- Carries torque from a gearbox to the track sprocket of an outdoor vehicle.
- Datum: outer mouth of the gearbox's hollow output, measured outward.
- Hollow output: bore 28 H8, from −120 to 0, with an 8 × 7 key.
- The hull wall's outside is at 8, with a 40 mm hole. A seal for a 35 mm shaft turns with the shaft there.
- Flange bearing: bore 35, centred at 120.
- Sprocket: hub from 150 to 220, bore 30, with an 8 × 7 key. The track's load acts at 163.
- Both hubs must be held endways by M10 bolts and washers at the shaft's two ends: on the hollow output at −120 and on the sprocket's hub at 220.
- Torque: 185 N m rated, 280 peak, both ways, at 50 rpm. Side load at the sprocket: 3 kN.
- 300 a year.

The three bores step from 28 to 35 to 30 mm, so the shaft is thickest in the middle. Both steps serve as shoulders: one stops against the gearbox, the other locates the sprocket.

The shaft is 336 mm long. It ends 2 mm inside each hub, so the end washers press on the hubs and not on the shaft. Each end is tapped M10, 24 mm deep.

The 28 mm end is the weakest in torsion: 280 N m gives about 70 MPa beside its keyway. At the bearing, 3 kN with 43 mm of overhang gives 31 MPa of bending. 42CrMo4 leaves reserve for the shock when a stone jams the track.

The keyways are 80 and 63 mm long. The shorter one is loaded harder: 18.7 kN on 55 × 3 mm is 113 MPa.

After turning and milling, the three seats are ground between centres to js6, so that they run true to each other. The rest is zinc plated.

Where the 28 and 30 mm seats meet their shoulders, an undercut 0.3 mm deep with a 0.6 mm radius lets the grinding wheel run out. A grinding wheel can't cut a sharp corner there, and a fatigue crack could start in it. The undercut also goes 0.2 mm into the shoulder, so that even a hub with a sharp edge clears the radius. Along the seat it is 2 mm wide, because the sprocket's keyway starts 2.5 mm from the shoulder. The 28 mm end keeps 27.4 mm in its undercut, where 280 N m gives 69 MPa before the notch is counted, about as much as beside the keyway.

CAD program (build123d, mm):

```python
"""Drive shaft."""

from math import radians, tan
from build123d import *

SIDES = (1, -1)  # way into the shaft, from its gearbox end and from its sprocket end
track_x = 510
hull_w = 710
hull_t = 3
wall_x = hull_w / 2
slip = 0.02
press_fit = 0.02
hub_l = 70
hub_back = 13
box_half = 57
hollow_l = 120
mount_t = 8
box_x = wall_x - hull_t - mount_t - box_half
shaft_x = box_x + hollow_l / 2
shaft_ds = (28, 35, 30)
shaft_edge = 1
shaft_ends = (2 - hollow_l, track_x - hub_back - shaft_x + hub_l - 2)
shaft_step = track_x - hub_back - shaft_x
key_w = 8
key_h = 7
key_depth = 4
keys = [(shaft_ds[0], -hollow_l / 2, 80), (shaft_ds[2], shaft_step + 34, 63)]  # seat, middle, length
end_tap = 10
end_tap_depth = 24
end_drill_depth = 30
undercut_r = 0.6
undercut_depth = 0.3
undercut_back = 0.2  # into the shoulder, so that a sharp-edged hub clears the radius
undercut_w = 2  # along the seat, short of the sprocket's keyway


def shaft_profile():
    (inner, middle, outer), (z0, z1) = [(d - slip) / 2 for d in shaft_ds], shaft_ends
    return [(inner - shaft_edge, z0), (inner, z0 + shaft_edge), (inner, 0), (middle - shaft_edge / 2, 0), (middle, shaft_edge / 2), (middle, shaft_step - shaft_edge / 2),
            (middle - shaft_edge / 2, shaft_step), (outer, shaft_step), (outer, z1 - shaft_edge), (outer - shaft_edge, z1)]


core = (end_tap - 1.5) / 2
with BuildPart() as part:
    with BuildSketch(Plane.XZ):
        Polygon((0, shaft_ends[0]), *shaft_profile(), (0, shaft_ends[1]), align=None)
        for end, way in zip(shaft_ends, SIDES):
            hole = [(0, 0), (end_tap / 2 + 1, 0), (end_tap / 2, tan(radians(60))), (end_tap / 2, end_tap_depth), (core, end_tap_depth), (core, end_drill_depth), (0, end_drill_depth + core * tan(radians(20)))]
            Polygon(*[(r, end + way * z) for r, z in hole], align=None, mode=Mode.SUBTRACT)  # M10
        for d, shoulder, way in zip(shaft_ds[::2], (0, shaft_step), SIDES):
            with Locations(((d - slip) / 2 - undercut_depth + undercut_r, shoulder + way * (undercut_back - undercut_w) / 2)):
                SlotOverall(undercut_w + undercut_back, 2 * undercut_r, rotation=90, mode=Mode.SUBTRACT)  # the grinding wheel runs out here
    revolve(axis=Axis.Z)
    for d, middle, length in keys:
        with BuildSketch(Plane.YZ.offset(d / 2 - key_depth)):
            with Locations((0, middle)):
                SlotOverall(length, key_w - press_fit, rotation=90)  # P9
        extrude(amount=key_h, mode=Mode.SUBTRACT)

result = part.part
```
